Two parallel frame rails, 40 mm high, lie 560 mm apart between their inner faces under a tracked sprayer. Five of these parts join them, 1,000 a year in all. Three lie under the liquid tank and may each see 2,500 N spread along their length on a bump. The other two carry a generator on rubber mounts: M10 bolts pass upright 200 mm either side of the middle, inside spacer sleeves 16 mm in diameter, with about 250 N on each. Top and bottom must lie flush with the rails. Splashed mud and pesticide are usual.

A crossmember between two rails wants a closed section that welds square at both ends. I use S235 box tube, 40 × 40 × 2.5 mm, sawn to 560 mm; it matches the rails' height and needs no shaping.

The tank load gives 2,500 × 560 / 8 = 175 N m at mid-span. With a section modulus of 4.2 cm³ that is 42 MPa, so a heavier wall would only add mass. Two 16.1 mm holes go through both walls, 200 mm from the middle, for the sleeves that keep the bolts from crushing the tube. Only the two tubes under the generator have them. The same holes in all five would save a second part number, but the three under the tank get no sleeves, so four 16.1 mm openings in each would stay open and let mud and pesticide into a tube that cannot be painted inside. Those three are therefore a plain tube of the same length without holes, shut by a weld all round each end: 600 a year beside 400 drilled ones. The program builds the plain tube first and makes the drilled one, its result, from that.

The model, in CadQuery:

```python
"""Rung."""

import cadquery as cq

CRUSH_HOLE = 16.1
WALL = 2.5
KEEL = 40
KEEL_X = 300
MOUNT_X = 200


def box_section(w, h, wall, length):
    outside = cq.Workplane("XY").box(length, w, h).edges("|X").fillet(1.5 * wall)
    inside = cq.Workplane("XY").box(length, w - 2 * wall, h - 2 * wall).edges("|X").fillet(0.5 * wall)
    return outside.cut(inside)


length = 2 * KEEL_X - KEEL
w = KEEL
h = KEEL
wall = WALL

# the three under the tank: no sleeves, so no holes
plain = box_section(w, h, wall, length)

# the two under the generator
tube = (
    plain.faces(">Z")
    .workplane(origin=(0, 0, 0))
    .pushPoints([(-MOUNT_X, 0), (MOUNT_X, 0)])
    .hole(CRUSH_HOLE)
)

result = tube
```
